Needed 600 times a year, this part sits on top of a hollow sliding rod and carries a suction cup. Its datum is the rod's shoulder, above which an M6 thread stands 8 mm high; a fixed guide tube, 15.97 mm across, ends 10 mm below the shoulder and meets this part after 10 mm of stroke, with a 12 mm spring around the rod pushing up against it, and the clamp around the tube begins 14 mm below the tube's top. The cup has an M5 thread that enters 6 mm and a 10 mm sealing washer, its face may be at most 30 mm above the shoulder, and one more M5 port is wanted in the side, closed by a plug with a 4 mm stud.

One piece has to be spring seat, end stop, dust cover and cup holder. I turn it from 19 mm hexagon bar in 6061, so the flats for the spanner and for the side port come with the bar.

The skirt is 12 mm deep: 10 mm of stroke, plus 2 mm so that it still laps the tube when extended. At full stroke it ends 2 mm above the clamp. Its 16.5 mm bore clears the tube by about 0.27 mm all round. The skirt's ceiling seats on the rod's shoulder, takes the spring and stops the stroke.

Above it the threads are stacked: 9.5 mm of M6, 5 mm for the side port's width, and 7.5 mm of M5 for the cup. With the skirt that makes 34 mm, and the cup's face is 22 mm above the shoulder. A 4.2 mm hole joins all three. The side port is drilled and tapped in a jig.

The model, in FreeCAD:

```python
"""Stem head. z = 0 is the skirt's edge, and the side port points to +x."""

import math
import FreeCAD as App
import Part
from FreeCAD import Vector

UP = Vector(0, 0, 1)
PORT = 5
PORT_DRILL = 4.2
PORT_DEPTH = 6
STROKE = 10
HEAD_AF, HEAD_D, HEAD_L, HEAD_EDGE = 19, 21, 34, 1
SKIRT_BORE, SKIRT_LAP = 16.5, 2
SIDE_PORT_DROP = 10
SIDE_PORT = Vector(HEAD_AF / 2, 0, HEAD_L - SIDE_PORT_DROP)
ROD_THREAD = 6
HEAD_THREAD_L = 9.5
HEAD_PORT_DEPTH = 7.5
SKIRT_DEPTH = STROKE + SKIRT_LAP


def drill_point(d):
    return d / 2 / math.tan(math.radians(70))


def drilled(d, depth, start, direction):
    """A blind hole that ends in the point of a 140 degree drill, from start along the unit vector direction."""
    hole = Part.makeCylinder(d / 2, depth, start, direction)
    point = Part.makeCone(d / 2, 0, drill_point(d), start + direction * depth, direction)
    return hole.fuse(point)


r = HEAD_D / 2
corner = HEAD_AF / 2 / math.cos(math.radians(30))
angles = [math.radians(30 + 60 * i) for i in range(6)]
points = [Vector(corner * math.cos(a), corner * math.sin(a), 0) for a in angles]
head = Part.Face(Part.makePolygon(points + points[:1])).extrude(Vector(0, 0, HEAD_L))

turned = Part.makeCone(r - HEAD_EDGE, r, HEAD_EDGE).multiFuse([
    Part.makeCylinder(r, HEAD_L - 2 * HEAD_EDGE, Vector(0, 0, HEAD_EDGE)),
    Part.makeCone(r, r - HEAD_EDGE, HEAD_EDGE, Vector(0, 0, HEAD_L - HEAD_EDGE)),
])
head = head.common(turned)

head = head.cut(Part.makeCylinder(SKIRT_BORE / 2, SKIRT_DEPTH))
head = head.cut(Part.makeCone(SKIRT_BORE / 2 + 0.3, SKIRT_BORE / 2, 0.3))

rod_end = Vector(0, 0, SKIRT_DEPTH)
head = head.cut(Part.makeCylinder(PORT_DRILL / 2, HEAD_L))
head = head.cut(drilled(ROD_THREAD - 1, HEAD_THREAD_L + 2, rod_end, UP))
head = head.cut(Part.makeCylinder(ROD_THREAD / 2, HEAD_THREAD_L, rod_end))

head = head.cut(Part.makeCylinder(PORT / 2, HEAD_PORT_DEPTH, Vector(0, 0, HEAD_L - HEAD_PORT_DEPTH)))

inward = Vector(-1, 0, 0)
head = head.cut(Part.makeCylinder(PORT / 2, PORT_DEPTH, SIDE_PORT, inward))
head = head.cut(drilled(PORT_DRILL, HEAD_AF / 2 - 0.5, SIDE_PORT, inward))

result = head.removeSplitter()
Part.show(result)
```
